A grinding head's height is read to 0.1 µm by a linear scale, and this bracket ties the scale's reader to the plate that moves with the head. Take the plate's left rear edge as zero at the reader's mid-height: the plate's left side has two M5 threads 12 mm deep, 20 mm in front of the edge and 8 mm above and below; the reader's front face lies 30 mm behind the edge, with two M4 threads 12 mm deep, 21 mm to the left and 20 mm above and below. The fixed scale runs past beside the reader, so nothing may reach further back than the reader's face; the stroke is 130 mm, vertical, in a dry room, and 40 brackets are made a year.

Any give in this bracket is read as head movement, so I want one stiff piece with no bends or joints. It is an angle milled from a block of 6061 aluminium, then anodised.

One leg lies flat on the plate's side. It is 10 mm thick and runs from 30 mm in front of the edge to 30 mm behind it. The foot turns left from its rear end, is 8 mm thick, and ends flush with the reader's face, so nothing reaches back toward the scale. The foot reaches 29 mm out, which leaves 8 mm beyond the reader's screws.

The reader's drag acts up and down, so the angle is tall in that direction: 56 mm over its whole length. Plain clearance holes, Ø5.5 and Ø4.5, leave a little play for lining the reader up with the scale before the screws are tightened.

The part in FreeCAD (millimetres):

```python
"""Reader bracket. Its origin is on the lift plate's left rear edge."""

import FreeCAD as App
import Part
from FreeCAD import Vector

LEFT = Vector(-1, 0, 0)
FRONT = Vector(0, -1, 0)


def pm(half, about=0):
    return about - half, about + half


def grid(xs, ys, zs):
    """Every point with one of these x, y and z; each is a number or several."""
    xs, ys, zs = (v if isinstance(v, (tuple, list)) else (v,) for v in (xs, ys, zs))
    return [Vector(x, y, z) for x in xs for y in ys for z in zs]


CLEAR = {3: 3.4, 4: 4.5, 5: 5.5, 6: 6.6, 8: 9, 10: 11, 12: 13.5, 16: 17.5}
COLUMN_FACE = 900
RAIL_35 = dict(top=48)
LIFT_HALF = 185
LIFT_T = 40
LIFT_BACK = COLUMN_FACE - RAIL_35["top"]
READER_X = -206


def slab(corners, start, end):
    """A polygon on the XY plane, drawn out along its normal from start to end."""
    points = [Vector(x, y, start) for x, y in corners]
    outline = Part.makePolygon(points + points[:1])
    return Part.Face(outline).extrude(Vector(0, 0, end - start))


def drill(body, points, way, d, depth):
    return body.cut([Part.makeCylinder(d / 2, depth, p, way) for p in points])


reach, out = COLUMN_FACE - 18 - LIFT_BACK, READER_X + LIFT_HALF
bracket = slab([(0, -30), (0, reach), (out - 8, reach), (out - 8, reach - 8), (-10, reach - 8), (-10, -30)], -28, 28)
bracket = drill(bracket, grid(0, -LIFT_T / 2, pm(8)), LEFT, CLEAR[5], 10)
bracket = drill(bracket, grid(out, reach, pm(20)), FRONT, CLEAR[4], 8)

result = bracket
Part.show(result)
```
